A toy launcher throws foam discs, 35 mm across and 4.5 mm thick, by pinching them between a spinning roller and a free idler. The roller needs a grippy tread.
- Hub: 16 mm across and 4.4 mm wide, with a bead 0.3 mm high round its middle.
- Idler: 20 mm across, hard, its axis 53.5 mm from the roller's.
- The disc should be squeezed by about 2 mm.
- The chute is 5.3 mm high, and the tread must not touch its floor or roof.
- Speed: 12,500 rpm with a disc, up to 15,000 rpm without.
- It must stay on at full speed with nothing but its own grip.
- 100,000 a year, indoor use.

At 15,000 rpm the tread tries to grow off its hub, so it has to sit there under tension. It is moulded in TPE of 70 Shore A with a 14.8 mm bore and stretched onto the 16 mm hub.

Halfway through the rubber the speed is about 14.5 m/s, which asks for a hoop stress of 1,000 kg/m³ × 14.5² = 0.21 MPa. The stretch there is 6%, which gives about 0.3 MPa at a modulus of 5 MPa. That margin is modest and wants a spin test after ageing. The hub's bead stops sideways creep.

The outside is moulded at 20 mm and grows to about 20.9 mm on the hub. That leaves 53.5 − 10 − 10.45 = 33 mm for a 35 mm disc, the 2 mm of squeeze asked for. The width of 4.4 mm matches the hub and leaves 0.45 mm above and below. Bore and tread slope by 1° from the middle, where the mould parts.

The part in CadQuery (millimetres):

```python
"""Roller tyre."""

import math
import cadquery as cq

ROLLER_D = 20
ROLLER_HUB = 16
ROLLER_H = 4.4
ROLLER_STRETCH = 1.2  # it keeps the tyre on at full speed, and adds 0.5 to the nip


def tan(degrees):
    return math.tan(math.radians(degrees))


d = ROLLER_D
hub = ROLLER_HUB
width = ROLLER_H
stretch = ROLLER_STRETCH

seat, slope = (hub - stretch) / 2, width / 2 * tan(1)
ring = (
    cq.Workplane("XZ")
    .polyline([
        (seat + slope, 0),
        (d / 2 - slope, 0),
        (d / 2, width / 2),
        (d / 2 - slope, width),
        (seat + slope, width),
        (seat, width / 2),
    ])
    .close()
    .revolve(360, (0, 0, 0), (0, 1, 0))
    .faces("<Z or >Z")
    .edges(cq.selectors.RadiusNthSelector(-1))
    .fillet(0.6)
)

result = ring
```
